In a vacuum pump's valve, a 0.1 mm steel flap needs something rigid to open against. The flap is 7 mm wide at its root, and its 10 mm head covers a 7 mm port whose centre is 16 mm from the M3 screw that clamps flap and stop together. Both sit in a slot 7.2 mm wide that widens to 14 mm round the port. In the tightest place a moving plate passes just outside the slot, so nothing may stand more than 3 mm above the flap's seat, including the screw's button head of 1.65 mm. It takes 1,450 light blows a minute, and 12,000 pieces are needed a year.

The 3 mm of height decides this part. The flap takes 0.1 mm and the screw head 1.65 mm, which leaves 1.25 mm for the stop, so I use 1 mm sheet. It is a stamped strip of 304 with one bend, tumbled so that no burr cuts the flap.

The strip is 7 mm wide, so the 7.2 mm slot keeps it in line. It lies flat to 4 mm beyond the screw's centre, then rises at 8° for 13 mm and ends just past the port's centre. There it lets the flap lift about 1.7 mm, enough for the gap round the head to match the port's 38 mm². The tip stands 2.9 mm above the seat, so a steeper bend would leave the pocket.

The part in FreeCAD (millimetres):

```python
"""Valve stop."""

import math

import FreeCAD as App
import Part
from FreeCAD import Vector

SHEET = 1
BEND_R = 1
REED_HOLE = 3.2
STOP_W, STOP_T, STOP_FLAT, STOP_ARM, STOP_ANGLE = 7, SHEET, 4, 13, 8


def folded(start, knee, end):
    """The section of a bent sheet whose middle runs through the points."""
    along_1 = (knee - start).normalize()
    along_2 = (end - knee).normalize()
    up_1 = Vector(1, 0, 0).cross(along_1)
    up_2 = Vector(1, 0, 0).cross(along_2)
    up_mid = (up_1 + up_2).normalize()

    radius = BEND_R + SHEET / 2
    setback = radius * math.tan(along_1.getAngle(along_2) / 2)
    centre = knee - along_1 * setback + up_1 * radius
    outer = [centre - up * (BEND_R + SHEET) for up in (up_1, up_mid, up_2)]
    inner = [centre - up * BEND_R for up in (up_2, up_mid, up_1)]

    start_low, start_high = start - up_1 * (SHEET / 2), start + up_1 * (SHEET / 2)
    end_low, end_high = end - up_2 * (SHEET / 2), end + up_2 * (SHEET / 2)
    outline = [
        Part.LineSegment(start_low, outer[0]),
        Part.Arc(*outer),
        Part.LineSegment(outer[2], end_low),
        Part.LineSegment(end_low, end_high),
        Part.LineSegment(end_high, inner[0]),
        Part.Arc(*inner),
        Part.LineSegment(inner[2], start_high),
        Part.LineSegment(start_high, start_low),
    ]
    return Part.Face(Part.Wire([curve.toShape() for curve in outline]))


angle = math.radians(STOP_ANGLE)
start = Vector(-STOP_W / 2, -STOP_W / 2, STOP_T / 2)
knee = Vector(-STOP_W / 2, STOP_FLAT, STOP_T / 2)
end = knee + Vector(0, math.cos(angle), math.sin(angle)) * STOP_ARM

stop = folded(start, knee, end).extrude(Vector(STOP_W, 0, 0))
stop = stop.cut(Part.makeCylinder(REED_HOLE / 2, STOP_T))

result = stop
Part.show(result)
```
